Two metal jaws squeeze the head ring of a hose coupling between them, then turn it to wind up the hose. Each jaw needs a soft bed for the ring.

- The jaw is a vee with 18 degree flanks, 113 mm long, with its middle rounded to a radius of 85 mm at the lips and 94 mm at the channel's floor. A channel runs along it, 46 mm wide and 9 mm deep between two lips.
- The lips drive the ring by its faces, so they must stand at least 5 mm above the bed.
- Rings are 245 to 350 mm across and 35 to 45 mm wide, in metal.
- The squeeze is 3.9 kN, shared by the two flanks, and should stay tight when the coupling settles.
- Water, silt and sun.
- 160 beds a year.

A channel 9 deep and lips that must stand 5 above the bed leave at most 4 mm. I take 3 mm rubber, so the lips stand 6 above it and there is 1 mm in hand for uneven rings.

Each flank presses with 3.9 kN / 2 / cos 18° = 2.05 kN. The rubber gives a little under that, so the joint keeps its squeeze if the coupling shifts, where bare metal on metal would go slack. It isn't asked to carry the winding torque, because the lips do that.

EPDM stands up to water and sunlight. A moulded shape would need a tool, and a flat strip does as well: cut on the laser, 45 mm wide for half a millimetre of play on either side, then bent over the vee and glued to the channel's floor. It ends 1.5 mm short of the jaw's tips, so that no edge sticks out to be peeled off.

The largest rings set the bed's length. A 350 mm ring touches each flank 175 × sin 18° = 54.1 mm from the middle. If the rubber gives only 0.3 mm, the ring needs √(2 × 175 × 0.3) = 10 mm of bed on either side of that line, so out to 64 mm. On a 113 mm jaw the bed's face would end at 55 mm, and nearly half of the ring's footprint would hang over the end, which would be squeezed out and work loose. So the bed runs on 10 mm further at each end, to 65 mm, and I ask the jaw's designer to run the flanks, lips and channel on with it, which makes the jaw 133 mm long. The middle of the vee must stay where it is, so that the jaw's tips come 3.2 mm further forward. A deeper vee would take those 3.2 mm from the metal behind the channel.

The model, in FreeCAD:

```python
"""Jaw facing. Rubber beds the coupling's head in the channel, and keeps the clamp tight."""

import math
import FreeCAD as App
import Part
from FreeCAD import Vector

JAW_H, JAW_ON = 113, 10  # the flanks run on in line at each end, to bed rings up to 350 across; the vee's middle stays where it is
JAW_VEE = 18
JAW_R = 85
JAW_CHANNEL, JAW_LIP = 46, 6  # the head ring of a Storz 205 or 250 coupling lies between each saddle's two lips, which drive it by its faces; the hollow has square sides
FACING_T = 3

VEE_DEEP = JAW_H / 2 * math.tan(math.radians(JAW_VEE))

edge = JAW_H / 2 + JAW_ON - 1.5
low = VEE_DEEP * (1 - 2 * edge / JAW_H)

x0 = 0.5 - JAW_CHANNEL / 2
width = JAW_CHANNEL - 1
sin, cos = math.sin(math.radians(JAW_VEE)), math.cos(math.radians(JAW_VEE))
inner = JAW_R + JAW_LIP
outer = inner + FACING_T
axis_z = VEE_DEEP - inner / cos  # the bend's axis, with both flanks tangent to the bend

# lower face, from +y to -y
a = Vector(x0, edge, low)
b = Vector(x0, inner * sin, axis_z + inner * cos)
c = Vector(x0, -inner * sin, axis_z + inner * cos)
d = Vector(x0, -edge, low)

# upper face, from -y to +y
e = d + Vector(0, -FACING_T * sin, FACING_T * cos)
f = Vector(x0, -outer * sin, axis_z + outer * cos)
g = Vector(x0, outer * sin, axis_z + outer * cos)
h = a + Vector(0, FACING_T * sin, FACING_T * cos)

profile = Part.Wire([
    Part.LineSegment(a, b).toShape(),
    Part.Arc(b, Vector(x0, 0, axis_z + inner), c).toShape(),
    Part.LineSegment(c, d).toShape(),
    Part.LineSegment(d, e).toShape(),
    Part.LineSegment(e, f).toShape(),
    Part.Arc(f, Vector(x0, 0, axis_z + outer), g).toShape(),
    Part.LineSegment(g, h).toShape(),
    Part.LineSegment(h, a).toShape(),
])
rubber = Part.Face(profile).extrude(Vector(width, 0, 0))

result = rubber
Part.show(result)
```
